We need the visible right arm of a waiter figure, bent at the elbow with the hand forward. A steel core inside carries the trays; the arm bears only itself and people's touch. 200 a year.

Datum: the underside of the core's elbow plate, straight below the point where the upright's axis meets the plate's top.

- Upright: 25.4 mm square, leaning 12 degrees backward as it rises. Its plate is 33 wide and reaches 30 forward and 17 back. Both go in from the shoulder.
- Forearm tube: 19.05 mm square with 4 mm corners, top at the datum, from 10 behind to 307 ahead. It is pushed in from the front.
- Two M6 screws with 10 mm heads come from below, at 0 and 22.5 ahead.
- Tray bracket: lies on the tube from 134 to 309 ahead, and has a web 24 outside the tube's middle.
- A shoulder cap closes the arm 182 above, with a lip 6 deep.
- A cable with a 12 x 9 mm plug leaves the hand toward the body.

This is a closed, bent, hollow shape under almost no load. Rotomoulding makes it in one piece without a core or a seam to bond, from a tool that 200 a year can bear. I choose PA6 with a 3 mm wall, which stands knocks and can be painted.

It is moulded shut, and the openings are milled or drilled afterwards, each sized by what passes through:

- The shoulder is cut level at 182 mm. The upright and its plate go in there, and the cap's lip closes it.
- From 89 mm ahead of the elbow the top of the forearm is cut away, 0.2 mm below the datum, so the bracket lies on steel and not on plastic.
- The finger tips have a 23.8 mm hole. The tube measures 23.6 across its rounded corners.
- Two 12 mm holes under the elbow let the 10 mm screw heads through.
- A 16 mm hole inside the hand passes the plug, 15 mm across its corners.

The hand stays inside the bracket's web.

The part in CadQuery (millimetres):

```python
"""Right arm, drawn where it stands on the figure: z = 0 is the floor, x = 0 the figure's middle, and forward is -y. The brief's datum lies at (-168, -31.2, 968)."""

import math
import cadquery as cq

WALL = 3
BOND = 0.2
WAIST = 990
LEAN = 5
SHOULDER_H = 224
ARM_X = 170
ARM = [(23, 1254, 15, 1254, 4, 9, 3), (35, 1251, 3, 1251, 17, 28, 3.4), (47, 1243, -9, 1243, 30, 39, 3.8), (56, 1230, -19, 1230, 39, 43, 4), (59, 1210, -24, 1210, 44, 44, 4), (55, 1186, -29, 1186, 45, 41, 3.6),
       (50, 1168, -32, 1168, 44, 31, 2.7), (44, 1148, -35, 1148, 43, 26, 2.3), (31, 1100, -43, 1100, 40, 26, 2.2), (15, 1040, -54, 1044, 36, 27, 2.2), (4, 992, -61, 1016, 34, 29, 2.2),
       (-6, 953, -66, 1002, 32, 30, 2.2), (-28, 931, -73, 994, 31, 31, 2.2), (-72, 928, -90, 985, 28, 33, 2.2), (-125, 930, -128, 978, 22, 35, 2.4), (-180, 933, -180, 980, 17, 36, 2.6),
       (-222, 932, -222, 986, 16, 50, 2.6), (-270, 931, -270, 992, 16, 60, 2.6), (-308, 936, -308, 991, 16, 54, 2.5), (-330, 946, -330, 984, 13, 36, 2.3), (-340, 960, -340, 970, 4, 9, 2)]
SLEEVE_Z = 1150
PALM_Z, PALM_Y, PALM_R = 968, -120, 8.5  # in front of PALM_Y the forearm is open above, under the rack
HAND_LEAD, LEAD_HOLE, FINGER_HOLE = (-290, 955), 16, 25.4 * 15 / 16  # the leads pass with their plugs on; the forearm tube passes the finger tips
ELBOW_ACCESS = 12  # two holes under the elbow, for its screws
FOOT_T = 6.35
CORE_X = 168
POST_SLANT = 12
ELBOW_SCREW_YS = (0, -22.5)
FOREARM = 19.05
FINGER_Y = -312
SHOULDER_Y = SHOULDER_H * math.sin(math.radians(LEAN))
SHOULDER_Z = WAIST + SHOULDER_H * math.cos(math.radians(LEAN))
FOREARM_Z = PALM_Z - FOREARM / 2
POST_L = (SHOULDER_Z - PALM_Z - FOOT_T) / math.cos(math.radians(POST_SLANT))
ELBOW_Y = SHOULDER_Y - POST_L * math.sin(math.radians(POST_SLANT))


def even(rows, count):
    """So many rows at even steps, on curves that pass through the given ones and never overshoot them."""
    steps = [math.dist(a[:4], b[:4]) ** 0.8 for a, b in zip(rows, rows[1:])]
    rates = [[(v - u) / h for u, v in zip(a, b)] for a, b, h in zip(rows, rows[1:], steps)]
    slopes = [rates[0], *([2 * p * q / (p + q) if p * q > 0 else 0 for p, q in zip(a, b)] for a, b in zip(rates, rates[1:])), rates[-1]]
    out = []
    for i in range(count):
        s, k = i * sum(steps) / (count - 1), 0
        while k < len(steps) - 1 and s > steps[k]:
            s, k = s - steps[k], k + 1
        t, h = s / steps[k], steps[k]
        out.append([(1 + 2 * t) * (1 - t) ** 2 * a + t * (1 - t) ** 2 * h * p + t * t * (3 - 2 * t) * b + t * t * (t - 1) * h * q for a, b, p, q in zip(rows[k], rows[k + 1], slopes[k], slopes[k + 1])])
    return out


def arch(half, depth, n, count):
    """Points (across, deep) of half a section, from side to side."""
    points = []
    for k in range(count):
        c, s = math.cos(math.pi * k / (count - 1)), abs(math.sin(math.pi * k / (count - 1)))
        reach = (abs(c) ** n + s ** n) ** (-1 / n)
        points.append((half * c * reach, depth * s * reach))
    return points


def middle_of(points):
    return sum(points, cq.Vector()) / len(points)


def sunk(sections, under):
    """The sections' points so far below the skin; the first and the last section stay flat."""
    out, last = [], len(sections) - 1
    for i, points in enumerate(sections):
        count, middle, moved = len(points), middle_of(points), []
        for k, point in enumerate(points):
            round_about = points[(k + 1) % count] - points[k - 1]
            normal = (sections[min(i + 1, last)][k] - sections[max(i - 1, 0)][k]).cross(round_about).normalized()
            moved.append(point - normal * (math.copysign(1, normal.dot(point - middle)) * under))
        if i in (0, last):
            square, centre = (points[0] - middle).cross(points[count // 4] - middle).normalized(), middle_of(moved)
            moved = [p - square * (p - centre).dot(square) for p in moved]
        out.append(moved)
    return out


def slope(points, k):
    """How far a closed curve through the points advances for each of them."""
    before2, before, after, after2 = (points[(k + d) % len(points)] for d in (-2, -1, 1, 2))
    return ((after - before) * 8 - after2 + before2) / 12


def whole_body(rings, under=0.0):
    """The solid through these closed sections, or the one so far below its skin."""
    wires = []
    for points in sunk(rings, under):
        count, span = len(points), len(points) // 4
        edges = [
            cq.Edge.makeSpline(
                (points + points)[k:k + span + 1],
                tangents=[slope(points, k), slope(points, k + span)],
                parameters=list(range(span + 1)),
                scale=False,
            )
            for k in range(0, count, span)
        ]
        wires.append(cq.Wire.assembleEdges(edges))
    return cq.Solid.makeLoft(wires)


def domed(ring, way):
    """Sections that close a moulding beyond this one, as far as way reaches; the last of them comes first."""
    middle = middle_of(ring)
    return [[middle + (p - middle) * (1 - (1 - math.cos(math.radians(a))) * way.Length / (p - middle).Length) + way * math.sin(math.radians(a)) for p in ring] for a in (82, 55, 28)]


LEFT = cq.Vector(1, 0, 0)
UP = cq.Vector(0, 0, 1)
DOME = 12  # the closed ends of the rotomouldings, which are routed off


def arm_rings():
    """The left arm, from the top of the shoulder to the finger tips."""
    rings = []
    for y0, z0, y1, z1, outward, inward, n in even(ARM, 58):
        a, b = cq.Vector(ARM_X, y0, z0), cq.Vector(ARM_X, y1, z1)
        middle, half, way = (a + b) / 2, (a - b).Length / 2, (a - b).normalized()
        ring = [middle + way * u + LEFT * v for u, v in arch(half, outward, 2, 13)[:-1]] + [middle - way * u - LEFT * v for u, v in arch(half, inward, n, 13)[:-1]]
        rings.append(ring[1:] + ring[:1])
    return rings


def arm_body(under=0.0):
    rings = arm_rings()
    first = max(k for k, ring in enumerate(rings) if ring[0].z > SLEEVE_Z + 1)
    return cq.Workplane(obj=whole_body(domed(rings[first], UP * DOME) + rings[first:], under))


def palm_cut():
    """What is trimmed from the top of the forearm, seen along x."""
    return (
        cq.Workplane("YZ")
        .moveTo(PALM_Y, PALM_Z + 80)
        .lineTo(PALM_Y, PALM_Z - BOND + PALM_R)
        .tangentArcPoint((-PALM_R, -PALM_R))
        .lineTo(-400, PALM_Z - BOND)
        .lineTo(-400, PALM_Z + 80)
        .close()
        .extrude(300)
    )


def make_left_arm():
    above_sleeve = cq.Workplane("XY", origin=(ARM_X, 0, SLEEVE_Z)).rect(400, 400).extrude(100)
    finger_hole = cq.Workplane("XZ", origin=(CORE_X, FINGER_Y, FOREARM_Z)).circle(FINGER_HOLE / 2).extrude(40)
    elbow_holes = (
        cq.Workplane("XY", origin=(0, 0, FOREARM_Z))
        .pushPoints([(CORE_X, ELBOW_Y + y) for y in ELBOW_SCREW_YS])
        .circle(ELBOW_ACCESS / 2)
        .extrude(-40)
    )
    lead_hole = cq.Workplane("YZ").center(*HAND_LEAD).circle(LEAD_HOLE / 2).extrude(CORE_X - 20)
    return (
        arm_body()
        .cut(arm_body(WALL))
        .cut(above_sleeve)
        .cut(palm_cut())
        .cut(finger_hole)
        .cut(elbow_holes)
        .cut(lead_hole)
    )


result = make_left_arm().mirror("YZ")
```
